Four of these cross rails tie the side walls of an instrument case together and hold the edges of its front and rear panels. That makes 400 a year.

Take depth from the panel's outer face and height from the middle of the case.

- Side walls: 320 mm apart, each with two M4 screws per rail end, at depths 15 and 31, height 58.5. They must keep the frame square.
- Panel: 2.5 mm thick, edge at height 64.2, M2.5 × 8 screws at height 61.2.
- The screws thread into a loose steel strip, 5 mm high and 3 mm thick, its near face at depth 4.
- Cover: underside at height 65.5. Its end turns down at depths 10 to 11, as far as height 60.5.
- A second instrument may stand on the cover: 16 N per foot, at depth 25.

A slot, a panel seat and two screw ports all run the full length, so the rail is one 6063-T6 extrusion, sawn to 320 mm, tapped at the ends and anodised.

Its head backs the panel at depth 2.5, and a 0.9 mm lip covers the panel's top edge with 0.4 mm to spare. The strip slides into a slot 0.4 mm larger than itself each way, so it can shift to meet the screws. A 3 mm channel, reaching to depth 8.5, clears the screw tips.

The head ends at depth 9.6, which leaves 0.4 mm before the cover's turned-down end. From there a 2.4 mm web runs back to two ports, 3.3 mm in diameter and tapped M4 for 12 mm. Their 16 mm spacing stops the rail turning. Each port is slit open so that the die needs no closed core.

A 1.6 mm rib at depth 23 rises to the cover, under the foot of a stacked instrument.

The part in build123d (millimetres):

```python
"""Rail."""

from build123d import *

HEIGHT = 133
INSIDE = 320
PANEL_T = 2.5
SCREW_Z = 61.2
PORT_D, PORT_SLIT, PORT_WALL, PORT_TAP = 3.3, 1.6, 2, 12  # screw ports for M4
COVER_T = 1
COVER_END = 10
PLAY = 0.4
FRAME_Z = HEIGHT / 2 - COVER_T
RAIL_D, RAIL_Z, LIP = COVER_END - PLAY, 57.3, 0.9
RAIL_WEB, RAIL_RIB, RAIL_PORT_Y = 2.4, 1.6, (15, 31)  # two screws at each end set a rail square
RAIL_PORTS = [(y, RAIL_Z + RAIL_WEB / 2) for y in RAIL_PORT_Y]
STRIP_W = 5
STRIP_T = 3
STRIP_Y = 4
STRIP_PLAY = 0.4
TIP_SLOT_W, TIP_SLOT_D = 3, 8.5  # room for the panel screws
CUT = Mode.SUBTRACT
CORNER = (Align.MIN, Align.MIN)


def patch(x0, x1, y0, y1, mode=Mode.ADD):
    with Locations((x0, y0)):
        Rectangle(x1 - x0, y1 - y0, align=CORNER, mode=mode)


def rail_section():
    rib = sum(RAIL_PORT_Y) / 2
    slot = (STRIP_W + STRIP_PLAY) / 2
    with BuildSketch() as s:
        patch(0, RAIL_D, FRAME_Z - LIP, FRAME_Z)
        patch(PANEL_T, RAIL_D, RAIL_Z, FRAME_Z)
        patch(PANEL_T, RAIL_PORT_Y[1], RAIL_Z, RAIL_Z + RAIL_WEB)
        patch(rib - RAIL_RIB / 2, rib + RAIL_RIB / 2, RAIL_Z, FRAME_Z)  # carries the cover
        fillet(s.vertices().filter_by(lambda v: v.X < PANEL_T or v.Y > FRAME_Z - LIP / 2), 0.4)
        with Locations(*RAIL_PORTS):
            Circle(PORT_D / 2 + PORT_WALL)
            Circle(PORT_D / 2, mode=CUT)
            patch(-PORT_SLIT / 2, PORT_SLIT / 2, -2 * PORT_D, 0, CUT)
        patch(STRIP_Y, STRIP_Y + STRIP_T + STRIP_PLAY, SCREW_Z - slot, SCREW_Z + slot, CUT)
        patch(0, TIP_SLOT_D, SCREW_Z - TIP_SLOT_W / 2, SCREW_Z + TIP_SLOT_W / 2, CUT)
    return s.sketch


with BuildPart() as p:
    extrude(Plane.YZ * rail_section(), INSIDE / 2, both=True)
    with Locations(Plane.YZ.offset(INSIDE / 2), Plane.YZ.offset(-INSIDE / 2)), Locations(*RAIL_PORTS):
        Cylinder(2, 2 * PORT_TAP, mode=CUT)

result = p.part
```
